Once in a while a technician changes the filter of a nitrogen cabinet through an opening 310 mm wide and 81 mm high in the end of its gas housing. Design the cover. From the opening's centre, eight M6 studs stand at 55.7 and 167 mm to each side, 52.5 mm above and below. A sponge gasket on a 24 mm land round the opening is squeezed from 4.3 to 3 mm, and steel rings 12 mm in diameter on the studs set that gap; flange nuts hold the cover. Two screws with 12 mm washers stay in place 143 mm to each side and 56.5 mm below centre, and must remain reachable with the cover on. The cover comes out through a window 370 x 140 mm in the outer casing, centred 5.5 mm above the opening's centre. Between housing and casing, three upright M6 studs stand in its way; they end 5 mm above the window's lower edge. The pressure inside is only a few hundred pascals.

The gas hardly loads this cover. What matters is that it stays flat between studs 111 mm apart while the sponge pushes back, because a bowed plate leaks at mid-span. I use flat 3 mm 304, eight times as stiff in bending as 1.5 mm sheet, and need no folded rim. Laser cutting finishes the shape in one step.

The plate covers the whole land: 310 + 48 = 358 mm by 81 + 48 = 129 mm. In place, its lower edge is level with that of the casing's window and 5 mm below the ends of the upright studs, so it cannot come straight out. Pulled off its own studs and lifted 8 mm, it passes with 6 mm to spare at each side, 3 over the upright studs and 3 under the window's upper edge. Its corners have a 12 mm radius.

Eight 8 mm holes drop easily over the M6 studs, and the 12 mm rings still carry the plate around them.

The two screws fall inside the lower edge, so I cut a 14 mm wide notch up round each. That leaves 1 mm round the washers, and a slim socket can turn the screws without opening the housing.

CAD program (build123d, mm):

```python
"""Hatch. Thick enough not to bow between its studs."""

from build123d import *

SHEET = 1.5
PLATE = 3
BEND = 2 * SHEET  # outside radius
GASKET_FITTED = 3
CORNER = 3  # radius of laser-cut corners
STUD_HOLE = 8  # passes the flange of an M6 weld stud
BREAK = 0.5  # chamfer on turned ends
BASE_Z, BODY_H = 105, 1540
ROOF_Z = BASE_Z + BODY_H
HOOD_Z = ROOF_Z + GASKET_FITTED
DECK_Z = HOOD_Z + SHEET
FILTER = (762, 305, 69)
FILTER_ROOM = FILTER[1] + 5  # between the walls that guide it
PLENUM_Z = DECK_Z + GASKET_FITTED
HATCH_LAP, HATCH_CORNER, HATCH_NOTCH = 24, 12, 14
SILL_Z, SEAT_Z = PLENUM_Z + BEND + BREAK + HATCH_LAP, 1761  # the side hatch's sill, and the face that the filter seals against
HATCH_OPENING, HATCH_Z = (FILTER_ROOM, SEAT_Z - SILL_Z), (SILL_Z + SEAT_Z) / 2  # in the plenum's right end, for the filter
RAIL_W = 24
RAIL_PITCH, WEDGE_Z = FILTER_ROOM - RAIL_W, PLENUM_Z + SHEET
WEDGE_SCREW_H = 10
DRAW_HOLES = [(way * RAIL_PITCH / 2, WEDGE_Z + WEDGE_SCREW_H - HATCH_Z) for way in (-1, 1)]  # from the middle of the side hatch
CUT = Mode.SUBTRACT


def hatch_studs(opening):
    return [(i * (opening[0] + HATCH_LAP) / 6, j * (opening[1] + HATCH_LAP) / 2) for i in (-3, -1, 1, 3) for j in (-1, 1)]


opening = HATCH_OPENING
t = PLATE
is_open = False
hole = STUD_HOLE
notches = DRAW_HOLES

with BuildPart() as plate:
    with BuildSketch():
        RectangleRounded(opening[0] + 2 * HATCH_LAP, opening[1] + 2 * HATCH_LAP, HATCH_CORNER)
        if is_open:
            RectangleRounded(*opening, CORNER, mode=CUT)
        if hole:
            with Locations(*hatch_studs(opening)):
                Circle(hole / 2, mode=CUT)
        for x, y in notches:  # in the lower edge, round the heads of the two screws that stay in place
            with Locations((x, y - HATCH_LAP / 2)):
                SlotCenterToCenter(HATCH_LAP, HATCH_NOTCH, rotation=90, mode=CUT)
    extrude(amount=t)

result = plate.part
```
